Guests and staff press on a robot's touch screen, so it must not wobble. This part holds its right edge; another holds the left.

Datum: top of the head's crossbeam, robot's centre plane; x right, y forward, z up.

- Screen, 0.62 kg, leaning back 12°. The rear of its mounting ears lies in a plane through y 29.6, z 59.4. The right-hand M3 holes are at x 128, 40 mm above and below that point along the slope.
- Crossbeam: M4 threads at x 128, y 4 and −14.
- The crossbeam's upright back has its front face at y −119.5, with an M4 thread at x 105, z 75.5.
- Push: 50 N near the screen's upper corner, which is at z 133.
- Room: x 95 to 144, between the screen's rear housing and a speaker's mount. In the first 2 mm behind the ears it starts only at x 116, beside the screen's body.
- 2,000 a year; hidden, dry.

The push acts backward, so I stand a 2 mm steel web on edge in that direction, at x 118. A plain upright strip would lean on its foot alone. Here a strut runs level from near the top to the crossbeam's back, so that the back shares the push. With the crossbeam they make a four-sided frame, not a triangle: its stiffness depends on the foot and on the back, which can itself bend.

Taking moments about the foot, 50 N at up to 133 mm gives 50 × 133/75.5 = 88 N in the strut. It is 18 mm deep and some 115 mm long, and would buckle only above 1 kN.

Three flanges turn the web into fixings: one flat on the crossbeam, one along the screen's 12° slope, and one against the back. The first two turn outward to reach x 128, the third inward to x 105. Web, strut and flanges are one DC01 blank, laser cut, bent three times and zinc plated.

The screen's flange takes pressed-in M3 nuts, because nobody can hold a loose nut behind the screen.

CAD program (CadQuery, mm):

```python
"""Right screen stay. A web on edge behind the screen: it stands on the crossbeam, and a strut ties its top to the crossbeam's back.
x and y are the brief's, but z counts from the floor: the crossbeam's top, the brief's z 0, is at 1132.5."""

import math
import cadquery as cq

SIDES = (1, -1)  # right, left
CLEAR = {3: 3.4, 4: 4.5, 5: 5.5, 6: 6.6}  # ISO 273 clearance holes
CLINCH = {3: 4.2, 4: 5.4}  # holes for self-clinching nuts
SHEET = 2
BELLY_Z = 1083
CHIN_Y = 63
FACE_TILT = 12
SCREEN_Z = 1194
SCREEN_PITCH = (256, 80)
SCREEN_EAR = 10
BEAM_Z = 1130
BEAM_T = 2.5
BEAM_REAR = -122
BEAM_TOP = BEAM_Z + BEAM_T
STAY_SCREWS = [(s * SCREEN_PITCH[0] / 2, y) for s in SIDES for y in (4, -14)]
STAY_FLANGE, STAY_WEB, STAY_TIE_Z = 10, 18, 1208
STAY_X = SCREEN_PITCH[0] / 2 - STAY_FLANGE
STAY_TIE_SCREWS = [(s * 105, STAY_TIE_Z) for s in SIDES]
RIGHT = (1, 0, 0)
LEFT = (-1, 0, 0)
REAR = (0, -1, 0)
UP = (0, 0, 1)


def tan(angle):
    return math.tan(math.radians(angle))


def polar(length, angle):
    return length * math.cos(math.radians(angle)), length * math.sin(math.radians(angle))


def face_plane(z):
    """On the head's tilted front at height z, looking out."""
    return cq.Plane((0, CHIN_Y - (z - BELLY_Z) * tan(FACE_TILT), z), LEFT, (0, *polar(1, FACE_TILT)))


def rounded(points):
    """A polygon through (x, y, corner radius)."""
    corners = [(x, y) for x, y, _ in points]
    sketch = cq.Sketch().polygon(corners + corners[:1])
    for x, y, radius in points:
        if radius:
            sketch = sketch.reset().vertices(cq.selectors.NearestToPointSelector((x, y, 0))).fillet(radius)
    return sketch.reset()


def bent(x, reach, height, thickness):
    """The section of a flange from x to reach, bent up to height about x; the inner radius is one thickness."""
    half = math.copysign(thickness / 2, reach - x)
    return rounded([(x - half, height, 0), (x - half, 0, 2 * thickness), (reach, 0, 0),
                    (reach, thickness, 0), (x + half, thickness, thickness), (x + half, height, 0)])


STAY_FACE = cq.Workplane(face_plane(SCREEN_Z)).workplane(offset=-SCREEN_EAR).plane

holes, back = SCREEN_PITCH[0] / 2, BEAM_REAR + BEAM_T
web, tip, bend, half = STAY_X, holes + STAY_FLANGE, 3 * SHEET, STAY_WEB / 2
heel, toe, top = STAY_SCREWS[1][1] - 8, STAY_SCREWS[0][1] + 14, STAY_FACE.origin.z + SCREEN_PITCH[1] / 2 + 7


def behind(z, depth, radius=0):
    at = STAY_FACE.toWorldCoords((0, 0, -depth))
    return at.y - (z - at.z) * tan(FACE_TILT), z, radius


low, deep = BEAM_TOP + bend, bend + STAY_WEB
outline = [(heel, low, 0), behind(low, bend), behind(top, bend), behind(top, deep - 6, 2), behind(STAY_TIE_Z + half, deep + 12, 6),
           (back + bend, STAY_TIE_Z + half, 0), (back + bend, STAY_TIE_Z - half, 0), behind(STAY_TIE_Z - half, deep, 6), behind(low + 22, deep, 6), (heel, low + 6, 2)]

stay = cq.Workplane("YZ", origin=(web - SHEET / 2, 0, 0)).placeSketch(rounded(outline)).extrude(SHEET)
for face, reach, length in ((cq.Plane((0, (heel + toe) / 2, BEAM_TOP), RIGHT, REAR), tip, toe - heel),
                            (cq.Plane(STAY_FACE.origin, RIGHT, STAY_FACE.yDir * -1), tip, SCREEN_PITCH[1] + 14),
                            (cq.Plane((0, back, STAY_TIE_Z), RIGHT, UP), STAY_TIE_SCREWS[0][0] - 8, STAY_WEB)):
    flange = (
        cq.Workplane(face)
        .workplane(offset=-length / 2)
        .placeSketch(bent(web, reach, bend + 1, SHEET))
        .extrude(length)
    )
    stay = stay.union(flange)

result = (
    stay
    .copyWorkplane(cq.Workplane("XY", origin=(0, 0, BEAM_TOP + SHEET)))
    .pushPoints(STAY_SCREWS[:2])
    .hole(CLEAR[4], 2 * SHEET)
    .copyWorkplane(cq.Workplane("XZ", origin=(0, back, 0)))
    .pushPoints(STAY_TIE_SCREWS[:1])
    .hole(CLEAR[4], 2 * SHEET)
    .copyWorkplane(cq.Workplane(STAY_FACE))
    .pushPoints([(-holes, s * SCREEN_PITCH[1] / 2) for s in SIDES])
    .hole(CLINCH[3], 2 * SHEET)
)
```
